A toothed belt, 15 mm wide, runs between a motor and an idler. This part holds the idler's axle and lets a fitter set the belt's tension. Datum: the idler's axis, on the flat web that the part lies on; x points away from the motor.
- The web has M4 threads at x = -16 and 19.
- The axle has a 6 mm spigot to be held firmly upright.
- Belt's middle 14.35 above the web. The idler is 22 across, and its underside is 5.15 above the web.
- Belt pull 70 N toward the motor, briefly 100 N.
- Adjustment of at least 1 mm each way, fine enough to set 35 N a strand, and safe against slipping back.
- The web ends at x = 42.5.
- 1200 a year, three to a machine.

The belt pulls 100 N well above the web, so the plate must hold a tilting axle: 100 x 12.1 = 1.2 N m at mid-plate. I mill it from bright steel flat bar, 18 wide. At the axle hole 12 mm of width is left, 4.5 thick, and the stress is about 30 MPa. Steel also gives a firm press fit and a durable M3 thread.

The thickness of 4.5 leaves 0.65 mm under the idler. Two slots let the plate slide 2 mm each way on its M4 screws. Inward, the idler's rim meets a screw head after 1.5 mm, still more than asked.

At the outer end stands a lug, 6 thick and 7 high, with an M3 thread. A jack screw in it pushes on the head of the outer M4 screw, and so draws the plate outward. The fitter sets the tension with it, then tightens the M4 screws.

The model, in build123d:

```python
"""Tensioner."""

from build123d import *

CLEAR = {3: 3.4, 4: 4.5, 5: 5.5, 6: 6.6}  # ISO 273 clearance holes
TENSIONER_X, TENSIONER_W, TENSIONER_T, TENSIONER_LUG = (-24, 33), 18, 4.5, (6, 7)
TENSIONER_SCREWS_X = (-16, 19)
TENSIONER_STROKE = 4
JACK_Z = 7
AXLE_SPIGOT = 6
UP = (0, 0, 1)
RIGHT = (1, 0, 0)
HIGH = (Align.CENTER, Align.CENTER, Align.MAX)


def at(point, way=UP):
    """A place whose z axis points the given way."""
    return Location(Plane(origin=point, z_dir=way))


def holes(points, way, d, depth):
    """Round holes into a face that looks the given way."""
    with Locations(*[at(p, way) for p in points]):
        Cylinder(d / 2, depth, align=HIGH, mode=Mode.SUBTRACT)


def box(x, y, z, mode=Mode.ADD):
    with Locations((sum(x) / 2, sum(y) / 2, sum(z) / 2)):
        Box(abs(x[1] - x[0]), abs(y[1] - y[0]), abs(z[1] - z[0]), mode=mode)


with BuildPart() as part:
    with BuildSketch():
        with Locations((sum(TENSIONER_X) / 2, 0)):
            RectangleRounded(TENSIONER_X[1] - TENSIONER_X[0], TENSIONER_W, 2)
    extrude(amount=TENSIONER_T + TENSIONER_LUG[1])
    box((TENSIONER_X[0], TENSIONER_X[1] - TENSIONER_LUG[0]), (-TENSIONER_W, TENSIONER_W), (TENSIONER_T, 20), Mode.SUBTRACT)
    with BuildSketch():
        with Locations(*[(x, 0) for x in TENSIONER_SCREWS_X]):
            SlotCenterToCenter(TENSIONER_STROKE, CLEAR[4])
        Circle(AXLE_SPIGOT / 2)
    extrude(amount=TENSIONER_T, mode=Mode.SUBTRACT)
    holes([(TENSIONER_X[1], 0, JACK_Z)], RIGHT, 3, TENSIONER_LUG[0])  # the jack screw pushes on the head of the outer screw

result = part.part
```
